This is the floor of a bathroom cabinet's open bay, so its top face is in plain view. It fits between two sides 570 mm apart and 235 mm deep. Take the front left corner of the underside as zero. Each side carries 34 mm cam bolts at 60 and 188 mm back and 6 mm dowels, standing out 20 mm, at 92 and 156 mm, all 8 mm up. Two crossbars run beneath, with axes 15 and 215 mm back. M6 bolts rise from them at 65 and 505 mm across and reach 10 mm in. A 3 mm back panel stands in the floor, centred 228 mm back. Load: 130 N, spread; 20,000 a year.

The top has to stay whole, so every fitting works from below or from the ends. I use 15 mm MDF, varnished against damp. The cams need bores 15 mm across and 12.5 mm deep, 34 mm from each end, which leaves 2.5 mm under the visible face. Flat-bottomed drills are a must. Bores of 8 mm lead the cam bolts in, and the dowels get 6 mm holes 21 mm deep.

The M6 bolts go into threaded inserts in 9 mm holes, 12 mm deep. The only cut in the top face is the back panel's groove, 3.4 mm wide and 5 mm deep, run straight through from end to end. The crossbars carry the panel, so sag doesn't set its thickness.

CAD program (CadQuery, mm):

```python
"""Bottom panel. x = 0 is the middle of its length, 285 mm to the right of the brief's zero; y and z start at that zero."""

import cadquery as cq

WIDTH = 640
TUBE = 20
FRAME_FRONT, FRAME_REAR = 15, 215  # axes of the crossbars
BAR_L = WIDTH - 2 * TUBE
BAR_BOLT_X = 220
BOARD, DEPTH = 15, 235
INSIDE = BAR_L - 2 * BOARD
BACK_Y = 228
GROOVE_W = 3.4
GROOVE_D = 5
CAM_Y, DOWEL_Y = (60, 188), (92, 156)  # 32 mm boring grid
CAM_D = 15
CAM_H = 12
CAM_AXIS = 8
CAM_REACH = 34
CAM_BORE = 8
DOWEL_D = 6
DOWEL_L = 30
DOWEL_IN = 10
INSERT_HOLE = 9
INSERT_L = 10
HANDS = (-1, 1)


def holes(points, d, depth):
    """Holes up from the underside."""
    return cq.Workplane("XY").pushPoints(points).circle(d / 2).extrude(depth)


def edge_holes(s, ys, d, depth):
    """Holes into the end of the board on side s."""
    return (
        cq.Workplane("YZ", origin=(s * INSIDE / 2, 0, 0))
        .pushPoints([(y, CAM_AXIS) for y in ys])
        .circle(d / 2)
        .extrude(-s * depth)
    )


CAMS = [(s * (INSIDE / 2 - CAM_REACH), y) for s in HANDS for y in CAM_Y]
BASE_INSERTS = [(s * BAR_BOLT_X, y) for s in HANDS for y in (FRAME_FRONT, FRAME_REAR)]

panel = cq.Workplane("XY").box(INSIDE, DEPTH, BOARD, centered=(True, False, False))
groove = cq.Workplane("XY", origin=(0, BACK_Y, BOARD)).box(INSIDE, GROOVE_W, 2 * GROOVE_D)
panel = (
    panel.cut(groove)
    .cut(holes(CAMS, CAM_D, CAM_H + 0.5))
    .cut(holes(BASE_INSERTS, INSERT_HOLE, INSERT_L + 2))
)
for s in HANDS:
    panel = panel.cut(edge_holes(s, CAM_Y, CAM_BORE, CAM_REACH))
    panel = panel.cut(edge_holes(s, DOWEL_Y, DOWEL_D, DOWEL_L - DOWEL_IN + 1))

result = panel
```
